A gearbox has a high and a low range. A sliding rail carries the fork that changes them, and a sprung ball holds it in each position.

Positions run from the gearbox's mid-plane, plus towards the operator, with the rail in high:
- Rail bores of 14 mm pass through both case walls, from 95 to 110 mm on each side.
- Neutral lies 17 mm and low 34 mm towards plus.
- The ball, 6 mm across, stands over the rail at +102.5. At rest its lowest point is 5.2 mm from the rail's axis; its spring pushes with 66 to 104 N.
- The fork's hub sits from +12.5 to +32.5 and grips the rail with a screw.
- A 10 mm thick hand arm with a 9 mm hole bears on the end at +131.

Shifted by hand, in oil mist. 300 a year.

The rail must stay in both walls through 34 mm of travel. At 280 mm long it reaches from -149 to +131, so in low its far end still stands 5 mm outside the wall. Ground to 13.94 mm, it slides freely in the 14 mm bores.

Three grooves at 102.5, 85.5 and 68.5 mm meet the ball in high, neutral and low. Each is 1.8 mm deep with 45 degree flanks, and the ball rests on both flanks, which centres the rail. At 45 degrees the holding force is about the spring's own, 66 to 104 N before friction: firm, yet easy by hand. Turned right round, the grooves work at any angle of the rail.

The ball would wear soft steel, so 42CrMo4 bar is induction hardened to 52 HRC from 60 to 107 mm. That stops short of the M8 thread in the end, 18 mm deep, which holds the arm.

The part in build123d (millimetres):

```python
"""Range rail."""

import math
from build123d import *

def on_z(x, y, z, way=1, turn=0):
    return Plane((x, y, z), x_dir=(1, 0, 0), z_dir=(0, 0, way)).location * Rot(0, 0, turn)


PITCH = {3: 0.5, 4: 0.7, 5: 0.8, 6: 1, 8: 1.25, 10: 1.5, 12: 1.75, 14: 2, 16: 2, 20: 2.5}
PLAY = 0.06
SHIFT = 17
ROD_D = 14
ROD_END = {"first": 148, "second": 165, "range": 131}
NOTCHES = {"first": (-1, 0, 1), "second": (0, 1, 2), "range": (-2, -1, 0)}
ROD_L, DETENT_X = 280, 102.5


def path(points, closed=True):
    """Straight lines through points (x, y); a third number rounds that corner."""
    spots, corners = [Vector(*p[:2]) for p in points], []
    for k, (point, here) in enumerate(zip(points, spots)):
        if len(point) < 3:
            corners.append([here])
            continue
        back, on = (spots[k - 1] - here).normalized(), (spots[(k + 1) % len(spots)] - here).normalized()
        half = math.acos(back.dot(on)) / 2
        reach = point[2] / math.tan(half)
        corners.append([here + back * reach, here + (back + on).normalized() * point[2] * (1 / math.sin(half) - 1), here + on * reach])
    edges = []
    for k, corner in enumerate(corners):
        if len(corner) == 3:
            edges.append(Edge.make_three_point_arc(*corner))
        after = corners[(k + 1) % len(corners)][0]
        if (closed or k < len(corners) - 1) and (after - corner[-1]).length > 1e-6:
            edges.append(Edge.make_line(corner[-1], after))
    return Wire(edges)


def outline(*points):
    return Face(path(points))


def drill(d, depth, *places):
    """Holes that run down from each place, as a screw's shank does."""
    with Locations(*places):
        Cylinder(d / 2, depth, align=(Align.CENTER, Align.CENTER, Align.MAX), mode=Mode.SUBTRACT)


def tap(d, depth, *places):
    drill(d, depth, *places)
    drill(d - PITCH[d], depth + 3 * PITCH[d], *places)


def turned(outside, inside=None, edge=0.5):
    """Revolves about z what lies between two profiles (diameter, z); square outer corners get a lead-in chamfer."""
    inside = inside or [(0, outside[0][1]), (0, outside[-1][1])]
    spots = [Vector(d / 2, z) for d, z in outside + inside[::-1]]
    spots, corners = [p for k, p in enumerate(spots) if (p - spots[k - 1]).length > 1e-6], []
    for k, here in enumerate(spots):
        back, on = spots[k - 1] - here, spots[(k + 1) % len(spots)] - here
        square = edge and here.X > 0 and abs(back.dot(on)) < 1e-6 and on.cross(back).Z > 0 and min(back.length, on.length) > 2.5 * edge
        corners += [here + back.normalized() * edge, here + on.normalized() * edge] if square else [here]
    revolve(Plane.XZ * outline(*[(p.X, p.Y) for p in corners]), Axis.Z)


name = "range"

d, end = ROD_D - PLAY, ROD_END[name]
notches = [p for k in NOTCHES[name] for p in ((d, DETENT_X + k * SHIFT - 3), (d - 3.6, DETENT_X + k * SHIFT - 1.2), (d - 3.6, DETENT_X + k * SHIFT + 1.2),
                                              (d, DETENT_X + k * SHIFT + 3))]
with BuildPart() as rod:
    turned([(d, end - ROD_L), *notches, (d, end)])
    tap(8, 18, on_z(0, 0, end))

result = rod.part
```
